A carriage on a 3D printer needs a hard stop at both ends of its travel. This part stands on the back of the carriage's plate and runs in a closed slot in the fixed beam.

- Depths are measured from the plate's back. The beam's edge is at 12.3 mm and the slot's floor at 16.8 mm.
- The slot is 6.5 mm wide and 156.4 mm long overall, with round ends. Solid contact must come after exactly 152 mm of travel.
- A polyurethane ring, 5 mm outside, 3 mm bore and 2 mm long, rides on the part and must touch first.
- An M4 countersunk screw comes through the plate and reaches 6.1 mm past its back.
- Load: 125 N along the slot, either way, with both motors stalled.
- The ring must be replaceable by hand.

Make 3,000 a year.

Everything here is round about one axis, so it is turned from brass bar in one piece and nickel plated.

The collar sets the travel: 156.4 - 152 = 4.4 mm across. The 5 mm ring stands 0.3 mm proud of it, so it touches first and gives until the collar lands. The collar reaches 1.5 mm into the slot. Beyond it, a 3 mm stem carries the ring, and a 3.8 mm barb keeps it on while still letting it stretch over. The tip ends 0.5 mm short of the slot's floor.

The foot is 8 mm across and 11.3 mm long, which leaves 1 mm to the beam. At the collar's far end the load has a lever of 13.8 mm: 125 × 13.8 = 1.7 N m, or 37 MPa in the foot round its M4 thread. The collar's root sees 125 × 2.5 / 8.4 = 37 MPa too. The thread is 7.5 mm deep, so the screw cannot bottom.

CAD program (FreeCAD, mm):

```python
"""Stop pin."""

import math

import FreeCAD as App
import Part
from FreeCAD import Vector

PITCH = {2: 0.4, 3: 0.5, 4: 0.7}
BEAM_W = 15
BEAM_Z = 34.8  # the beam's centre line, from the tips of the standoffs on the plate's front; the plate's back is at PLATE_BACK, and is z = 0 for the pin
STOP_D, STOP_GAP, STOP_THREAD, STOP_DRILL = 8, 1, 7.5, 9.3  # its foot, which ends STOP_GAP short of the beam
COLLAR_D, COLLAR_L, STEM_D, BARB_D, BARB_L = 4.4, 2.5, 3, 3.8, 0.5
BUFFER_L = 2
PLATE_T = 4
STANDOFF_L = 11
PLATE_Z = STANDOFF_L
PLATE_BACK = PLATE_Z + PLATE_T
STOP_FOOT = BEAM_Z - BEAM_W / 2 - STOP_GAP - PLATE_BACK
LEAD_IN = 0.3


def revolved(points):
    """A solid of revolution about z, from the (radius, height) points of its profile."""
    outline = [Vector(r, 0, z) for r, z in points]
    face = Part.Face(Part.makePolygon(outline + outline[:1]))
    return face.revolve(Vector(0, 0, 0), Vector(0, 0, 1), 360)


def drill_point(d):
    """Height of the 118 degree cone at the floor of a drilled hole."""
    return d / 2 / math.tan(math.radians(59))


def tapped_hole(size, thread, drilled, point=True):
    """A blind tapped hole that runs down from z = 0."""
    core = size - PITCH[size]
    return revolved([(0, 0), (0, -drilled - point * drill_point(core)), (core / 2, -drilled), (core / 2, -thread), (size / 2, -thread), (size / 2, 0)])


stem = STOP_FOOT + COLLAR_L
barb = stem + BUFFER_L
pin = revolved([(0, 0), (STOP_D / 2 - LEAD_IN, 0), (STOP_D / 2, LEAD_IN), (STOP_D / 2, STOP_FOOT), (COLLAR_D / 2, STOP_FOOT), (COLLAR_D / 2, stem), (STEM_D / 2, stem),
                (STEM_D / 2, barb), (BARB_D / 2, barb), (BARB_D / 2, barb + BARB_L - LEAD_IN), (BARB_D / 2 - LEAD_IN, barb + BARB_L), (0, barb + BARB_L)])
hole = tapped_hole(4, STOP_THREAD, STOP_DRILL).rotated(Vector(0, 0, 0), Vector(1, 0, 0), 180)

result = pin.cut(hole)
Part.show(result)
```
